Design the axle of a crank handle. It screws into a handwheel or a crank arm on a rotary table, and a loose grip turns on it.

Distances run outward from the face of the wheel or arm.

- Threaded hole: M12, right through. The handwheel is 15.5 mm thick there, the arm 20 mm. Behind the handwheel a dial turns only 2 mm away, so nothing may come through.
- A lock nut fills the first 22 mm.
- The grip follows: bore 14 mm, outside 18 mm, length 88 mm. It must spin freely and not come off.
- Users pull with up to 200 N at the middle of the grip, 66 mm out.
- It is screwed in and held with an ordinary spanner.
- Coolant and chips.
- 60 a year, two for each table.

Bending at the wheel's face is the hard case. If the pin carries it alone, 200 N at 66 mm gives 13.2 N m on the 9.85 mm core of the M12 thread, about 140 MPa. C45 yields at over 300 MPa, so it serves without hardening.

I turn the pin from 18 mm hexagon bar. What is left of the bar at the outer end is a 9 mm thick head, which takes the spanner and keeps the grip on, so no separate washer or screw is needed.

The threaded end is 36 mm long: 22 mm for the nut and 14 mm in the wheel, where it ends 1.5 mm short of the back. A 9.6 mm relief, 3 mm wide, lets the thread run out before the shank.

The shank is 13.8 mm across, 0.2 mm less than the grip's bore. It is 88.5 mm long, which leaves the grip 0.5 mm of end play, so tightening the nut cannot pinch it. The pin is blackened.

The part in OpenSCAD (millimetres):

```openscad
// Handle pin.

$fn = 96;

HEX_AF = 18;
NUT_L = 22;
GRIP_L = 88;
PIN_D = 14;
PIN_M = 12;
PIN_HEAD = 9;
PIN_THREAD = 36;
PIN_TOP = NUT_L + GRIP_L + 0.5;
// [diameter, station, chamfer]
HANDLE_PIN = [
    [0, NUT_L - PIN_THREAD],
    [PIN_M, NUT_L - PIN_THREAD, 1],
    [PIN_M, NUT_L],
    [PIN_D - 0.2, NUT_L],
    [PIN_D - 0.2, PIN_TOP],
    [HEX_AF + 3, PIN_TOP, 1.5],
    [HEX_AF + 3, PIN_TOP + PIN_HEAD, 1.5],
    [0, PIN_TOP + PIN_HEAD]
];
PIN_RELIEF = [9.6, NUT_L - 3, NUT_L];
eps = 0.01;

// A half section as [radius, station] points, with its chamfers.
function corners(outline) =
    let (n = len(outline), plain = [for (p = outline) [p[0] / 2, p[1]]])
    [for (k = [0 : n - 1])
        let (p = plain[k], sides = [plain[(k + n - 1) % n], plain[(k + 1) % n]])
        each (len(outline[k]) > 2
            ? [for (q = sides) p + (q - p) * outline[k][2] / norm(q - p)]
            : [p])];

module groove(d, start, end) {
    translate([d / 2, start])
        square([10, end - start]);
}

module hexagon(flats, start, end) {
    translate([0, 0, start])
        cylinder(d = flats / cos(30), h = end - start, $fn = 6);
}

intersection() {
    rotate_extrude()
        difference() {
            polygon(corners(HANDLE_PIN));
            groove(PIN_RELIEF[0], PIN_RELIEF[1], PIN_RELIEF[2]);
        }
    hexagon(HEX_AF, NUT_L - PIN_THREAD - eps, PIN_TOP + PIN_HEAD + eps);
}
```
